- Job: turns the steered drive wheel of an automatic truck, back and forth over 180° of wheel angle.
- Meshes with a spur ring gear: module 3, 84 teeth, 20° pressure angle, 20 wide. Centre distance 153.
- Sits on a servo gearbox shaft of 20 mm with a 6 x 6 x 22 parallel key. A shoulder of 28 lies above it; an M6 screw with a 26 mm washer holds it from below.
- Goes in from below through a 66 mm opening.
- Torque at the ring gear: 190 Nm steady, 400 Nm peak, both ways.
- Open to hall dust, greased by hand.
- 120 a year.

The centre distance fixes the tooth count: 2 x 153 / 3 - 84 = 18. That is just enough for a 20° hob to cut without undercut. The tip diameter is 60, so it passes the 66 opening.

At peak, the pinion sees 400 x 18 / 84 = 86 Nm, or 3.2 kN at its 27 mm pitch radius. Over the ring's 20 mm width, with a Lewis factor of 0.309, the root stress is about 171 MPa. 42CrMo4 carries that in both directions.

I make it 24 wide, so it overlaps the ring by 2 on each side and height errors don't shorten the contact. The teeth are thinned by 0.15 for backlash.

The blank is turned, hobbed, then broached for the key. The keyway lies under a tooth and leaves about 10 mm of metal to the root circle. The bore's edges have 0.5 chamfers.

The part in build123d (millimetres):

```python
"""Steering pinion."""

import math
from build123d import *

SIDES = (-1, 1)  # the two flanks of a tooth
Z = Vector(0, 0, 1)
MODULE = 3
PINION_TEETH = 18
BACKLASH = 0.15
PINION_W = 24
SHAFT_D = 20
KEY = (6, 22)


def sin(angle):
    return math.sin(math.radians(angle))


def cos(angle):
    return math.cos(math.radians(angle))


def tan(angle):
    return math.tan(math.radians(angle))


def rounded_wire(points):
    """A closed outline through (u, v) or (u, v, corner radius)."""
    corners, edges, ends = [Vector(p[:2]) for p in points], [], []
    for k, (p, here) in enumerate(zip(points, corners)):
        back, on = (corners[k - 1] - here).normalized(), (corners[(k + 1) % len(corners)] - here).normalized()
        radius, half = sum(p[2:]), back.get_angle(on) / 2
        ends.append((here + back * (radius / tan(half)), here + on * (radius / tan(half))))
        if radius:
            edges.append(Edge.make_three_point_arc(ends[-1][0], here + (back + on).normalized() * (radius / sin(half) - radius), ends[-1][1]))
    edges += [Edge.make_line(a[1], b[0]) for a, b in zip(ends, ends[1:] + ends[:1]) if (a[1] - b[0]).length > 1e-6]
    return Wire(edges)


def block(x, y, z, r=0, mode=Mode.ADD):
    """A box between those limits, its upright edges rounded by r."""
    face = Face(rounded_wire([(x[0], y[0], r), (x[1], y[0], r), (x[1], y[1], r), (x[0], y[1], r)]))
    add(Solid.extrude(face, Z * (z[1] - z[0])).moved(Pos(0, 0, z[0])), mode=mode)


def about(size, centre=0):
    return centre - size / 2, centre + size / 2


def chamfered(section):
    """A turned section (diameter, z) or (diameter, z, chamfer) as plain (radius, z) corners."""
    corners, out = [Vector(p[0] / 2, p[1]) for p in section], []
    for k, (p, here) in enumerate(zip(section, corners)):
        near = (corners[k - 1], corners[(k + 1) % len(corners)])
        out += [here + (n - here).normalized() * p[2] for n in near] if len(p) > 2 else [here]
    return [(round(p.X, 4), round(p.Y, 4)) for p in out]


def half_section(section):
    with BuildSketch(Plane.XZ) as sketch:
        Polygon(*chamfered(section), align=None)
    return sketch.sketch


def ring_section(bore_d, outside, z0, z1, edge=0.0):
    broken = (edge,) * bool(edge)
    return [(bore_d, z0, *broken * bool(bore_d)), (outside, z0, *broken), (outside, z1, *broken), (bore_d, z1, *broken * bool(bore_d))]


def gear_face(teeth):
    """An involute spur gear of 20 degrees, with a tooth on +x."""
    pitch = MODULE * teeth / 2
    base, tip, root = pitch * cos(20), pitch + MODULE, pitch - 1.25 * MODULE
    involute = lambda r: math.degrees(math.sqrt((r / base) ** 2 - 1) - math.acos(base / r))
    half = lambda r: 90 / teeth - math.degrees(BACKLASH / 2 / pitch) + involute(pitch) - involute(max(r, base))
    low, edges = max(root, base), []
    for k in range(teeth):
        at = lambda r, side, turn=k * 360 / teeth: Vector(r, 0).rotate(Axis.Z, turn + side * half(r))
        for side in SIDES:
            edges.append(Edge.make_three_point_arc(*(at(r, side) for r in (low, (low + tip) / 2, tip))))
            if low > root:
                edges.append(Edge.make_line(at(root, side), at(low, side)))
        edges += [Edge.make_line(at(tip, -1), at(tip, 1)), Edge.make_line(at(root, 1), at(root, -1, (k + 1) * 360 / teeth))]
    return Face(Wire(edges))


PINION_BLANK = ring_section(SHAFT_D, MODULE * (PINION_TEETH + 2), 0, PINION_W)
PINION_BLANK = [(*p, 0.5) if p[0] == SHAFT_D else p for p in PINION_BLANK]
KEYWAY = SHAFT_D / 2 + 2.8  # DIN 6885, 6 x 6

with BuildPart() as gear:
    extrude(gear_face(PINION_TEETH), PINION_W, dir=Z)
    revolve(half_section([(p[0] * 2, *p[1:]) if p[0] > SHAFT_D else p for p in PINION_BLANK]), Axis.Z, mode=Mode.INTERSECT)
    block((0, KEYWAY), about(KEY[0]), (0, PINION_W), mode=Mode.SUBTRACT)

result = gear.part
```
